- Spreads the light of a signal lamp on a robot's body, so that it glows evenly and is seen from the side.
- The body's skin is 3 mm thick and has a window of 42.6 x 20.6 mm with corners of 7.3 mm.
- Behind it lies a flat circuit board, 66 x 22 mm, its face 9 mm from the skin's inner side. It carries six white LEDs along its middle, under half a watt in all.
- The board is screwed to two posts, 6 mm across and 56 mm apart, centred on the window.
- The part goes in from inside, before the board, and must not rattle or fall out. Fitting it should take no tools.
- Indoors, up to 45 °C; people and boxes brush past.
- 12,000 a year.

The board can do the holding. Screwing it down traps the lens against the skin, with no clips or screws of its own.

But lens and posts are separate mouldings, and each may be some 0.1 mm off. If the lens were exactly as deep as the 9 mm gap, a short lens beside long posts would be up to 0.2 mm loose and rattle. So the lower part is only 8.4 mm deep, and a ring of soft foam 1 mm thick and 2 mm wide, sticky on one side, is pressed on to its rim by hand before the board goes on. Pressed to between 0.4 and 0.8 mm, the foam keeps the shoulder on the skin.

So it is a cup with a step. The lower part is 45.4 x 23.4 mm and rests on the board through the foam. The upper part is 42 x 20 mm and passes through the window with about 0.3 mm of play. The shoulder between them bears on the skin about 1.3 mm all round. The wide part ends more than 2 mm from the posts.

The face stands 1 mm proud of the skin, so light also leaves sideways; its edge is rounded by 0.8 mm. Walls and face are about 2 mm thick.

Opal polycarbonate scatters the six points of light, bears knocks and stays firm at the lamp's heat. At 12,000 a year moulding is the cheap way. The gate sits on the hidden rim, and all walls taper for release.

The part in FreeCAD (millimetres):

```python
"""Lens."""

import math

import FreeCAD as App
import Part
from FreeCAD import Vector

WALL = 3
LAMP_SIZE = (42, 20)
LAMP_R = 7
BOSS_H = 9
RIM_GAP = 0.6  # from the board to the rim; a ring of 1 mm foam is pressed into it


def lens_step(grow, z):
    """The lamp's rounded outline, grown all round, at height z."""
    x = LAMP_SIZE[0] / 2 + grow
    y = LAMP_SIZE[1] / 2 + grow
    r = LAMP_R + grow
    cx, cy = x - r, y - r
    up = Vector(0, 0, 1)
    return Part.Wire([
        Part.makeLine(Vector(x, -cy, z), Vector(x, cy, z)),
        Part.makeCircle(r, Vector(cx, cy, z), up, 0, 90),
        Part.makeLine(Vector(cx, y, z), Vector(-cx, y, z)),
        Part.makeCircle(r, Vector(-cx, cy, z), up, 90, 180),
        Part.makeLine(Vector(-x, cy, z), Vector(-x, -cy, z)),
        Part.makeCircle(r, Vector(-cx, -cy, z), up, 180, 270),
        Part.makeLine(Vector(-cx, -y, z), Vector(cx, -y, z)),
        Part.makeCircle(r, Vector(cx, -cy, z), up, 270, 360),
    ])


def prism(grow, z0, z1, taper):
    inset = (z1 - z0) * math.tan(math.radians(taper))
    return Part.makeLoft([lens_step(grow, z0), lens_step(grow - inset, z1)], True, True)


def lens_form():
    top = BOSS_H + WALL + 1
    form = prism(1.7, RIM_GAP, BOSS_H, taper=1)
    form = form.fuse(prism(0, BOSS_H, top, taper=1.5)).removeSplitter()
    rim = [e for e in form.Edges if abs(e.CenterOfMass.z - top) < 1e-4]
    return form.makeFillet(0.8, rim)


# An opal cup; the lamp board, at z = 0, holds its shoulder against the cover through the foam
lens = lens_form()
lens = lens.cut(prism(-0.3, 0, BOSS_H - 2, taper=1))
lens = lens.cut(prism(-2, BOSS_H - 2, BOSS_H + WALL - 1, taper=1.5))

result = lens.removeSplitter()
Part.show(result)
```
